Design the hollow motor shaft of a small robot joint: 3000 rpm, 0.4 N m at peak, 900 a year. Positions are from the output flange's outer face.

- Gear cam, 18 mm bore with a flat: 40 to 45.5. It thrusts both ways.
- Oil seal on 20 mm: 46 to 49.
- Front bearing, 20 mm bore, takes the thrust: 50.1 to 54.1.
- Magnet rotor, 26 mm bore, glued: 55.5 to 64.5.
- Rear bearing, 20 mm bore: 65.7 to 69.7.
- Brake washers and encoder hub, 18 mm with a flat: 72 to 76.4, then a retaining ring.

Inside, a 9 mm tube turns slowly with the output. Its lip seal, 13 mm outside, lies at 34 to 37, and its bearing, 14 mm outside, at 69.7 to 72.7. The encoder hub on that tube needs the shaft's end open above the bearing. Grease surrounds the front end.

Everything slides on from the two ends, so the shaft steps up from 18 mm to 20 mm and then to 26 mm under the magnets. A 29 mm collar stops the magnet rotor.

Cam and front bearing are pressed, but only on the last part of their way. The lands before them are 0.02 mm or more smaller, so the oil seal's track isn't scored. A circlip groove in front of the cam and a retaining ring groove by the bearing hold them against thrust.

Flats 8.2 mm from the axis drive the cam, washers and hub. The 10 mm bore clears the tube and opens to 13 mm for its seal and 14 mm for its bearing. The thinnest wall, at the rear flat, is 1.2 mm.

42CrMo4 is turned and milled, hardened for the seal's track, and ground on all outer seats in one holding, so that they run true to each other. The 14 mm bearing seat inside the end is ground in a second holding, with the shaft set true on its two 20 mm bearing seats.

CAD program (OpenSCAD, mm):

```openscad
// Small rotor shaft.

$fn = 96;
eps = 0.125;

face_m = 3;
tube_seal = [9, 13, 3];
tube_ball = [9, 14, 3];  // between rotor shaft and cable tube
spline_w = 6;
cam_w = 5.5;
spline_z = 40;
can_floor = 2;
seal = [20, 28, 3];
ball = [20, 27, 4];
stack = 8;
winding = 4;
rotor_bore = 26;
overhang = 0.5;
shaft_bore = 10;
shaft_end = 18;
flat = 8.2;
collar = 0.7;
clip = [17, 1.2];
pilot = 1;
rear_t = 2;
brake_z = 72;  // the shaft's shoulder for the brake
board_pillar = 10;

FIT = 0.03;
PRESS = 0.01;
HUB_PRESS = 0.02;
SLIP = 0.02;  // play of a bearing ring that slides, and of a hub on the rotor shaft
SEAL_LAND = 6;
RING_HUB = 5;
LAND_W = 0.9;  // the can's shoulders over the front bearing
RETAINER_LAND = 0.55;  // and under its retaining ring
RETAINER_T = 0.5;
RETAINER_DEPTH = 0.35;
RETAINER_PLAY = 0.1;
RING_T = 1;
SENSOR_T = 1;
SENSOR_AIR = 0.4;
HUB_DISC = 0.9;
RUN_GAP = 0.5;

spline_top = spline_z + spline_w;
cam_top = spline_z + cam_w;
seal_z = cam_top + RUN_GAP;
floor_z = spline_top + face_m + RUN_GAP;
seal_top = seal_z + seal[2];
retainer_z = seal_top + RETAINER_LAND;
front_z = retainer_z + RETAINER_T + RETAINER_PLAY / 2;
groove_top = retainer_z + RETAINER_T + RETAINER_PLAY;
front_top = front_z + ball[2];
hub_top = front_top + LAND_W;
stack_z = floor_z + can_floor + RUN_GAP + winding;
magnet_top = stack_z + stack + overhang;
back_z = magnet_top + collar + RUN_GAP;
pilot_z = stack_z + stack + winding + RUN_GAP;
can_top = pilot_z + pilot;
rear_top = can_top + rear_t;
encoder_z = rear_top + board_pillar;
track_z = encoder_z - SENSOR_T - SENSOR_AIR;
tube_top = track_z - RING_T - HUB_DISC;
shaft_z = spline_z - SEAL_LAND;
shaft_top = tube_top - RUN_GAP;
steady_z = shaft_top - RING_HUB - tube_ball[2];
CLIP_Z = shaft_top - 0.8 - RETAINER_T;

// The corners [radius, z] of a turned section given as [diameter, z] or [diameter, z, chamfer].
function chamfered(section) =
    let (n = len(section), points = [for (p = section) [p[0] / 2, p[1]]])
    [for (k = [0 : n - 1])
        let (p = points[k])
        each (len(section[k]) > 2
            ? [for (j = [k + n - 1, k + 1])
                let (side = points[j % n] - p)
                p + side / norm(side) * section[k][2]]
            : [p])];

// For a DIN 471 circlip under the wave generator, and retaining rings under the front bearing
// and over the small encoder hub: [diameter, from, to].
shaft_grooves = [
    [clip[0], spline_z - clip[1] - RETAINER_PLAY, spline_z],
    [ball[0] - 2 * RETAINER_DEPTH, retainer_z, groove_top],
    [shaft_end - 2 * RETAINER_DEPTH, CLIP_Z - RETAINER_PLAY, CLIP_Z + RETAINER_T],
];

// The nose holds a lip seal on the cable tube, and the far end the tube's bearing.
// Cam and front bearing slide as far as their grooves, and are pressed on from there,
// so the seal's land stays unscored.
module shaft_section() {
    end = shaft_end - SLIP;
    seat = ball[0] + PRESS;
    drum = rotor_bore - FIT;
    collar_top = magnet_top + collar;
    step = ball[0] + 2;
    edge = 0.2;
    drum_z = hub_top + RUN_GAP;
    nose = tube_seal[1];
    nose_top = shaft_z + tube_seal[2];
    steady = tube_ball[1] - PRESS;
    cam = shaft_end + HUB_PRESS;
    land = seat - SLIP;

    polygon(chamfered([
        [nose, shaft_z, 0.3],
        [end, shaft_z, edge + 0.1],
        [end, shaft_grooves[0][1]],
        [cam, spline_z],
        [cam, cam_top],
        [land, cam_top, edge],
        [land, retainer_z],
        [seat, groove_top],
        [seat, front_top],
        [step, front_top],
        [step, drum_z],
        [drum, drum_z, edge + 0.3],
        [drum, magnet_top],
        [rotor_bore + 3, magnet_top],
        [rotor_bore + 3, collar_top],
        [step, collar_top],
        [step, back_z],
        [seat, back_z],
        [seat, brake_z, edge],
        [end, brake_z],
        [end, shaft_top, edge + 0.1],
        [steady, shaft_top, edge + 0.1],
        [steady, steady_z],
        [tube_ball[1] - 2, steady_z],
        [tube_ball[1] - 2, steady_z - 1],
        [shaft_bore, steady_z - 1],
        [shaft_bore, nose_top],
        [nose, nose_top],
    ]));
}

module band(inner, outer, low, high) {
    polygon([[inner / 2, low], [outer / 2, low], [outer / 2, high], [inner / 2, high]]);
}

module shaft_flat(low, high) {
    translate([flat, -shaft_end / 2, low])
        cube([4, shaft_end, high - low]);
}

difference() {
    rotate_extrude()
        difference() {
            shaft_section();
            for (g = shaft_grooves)
                band(g[0], rotor_bore, g[1], g[2]);
        }
    shaft_flat(shaft_z - eps, cam_top);
    shaft_flat(brake_z, shaft_top + eps);
}
```
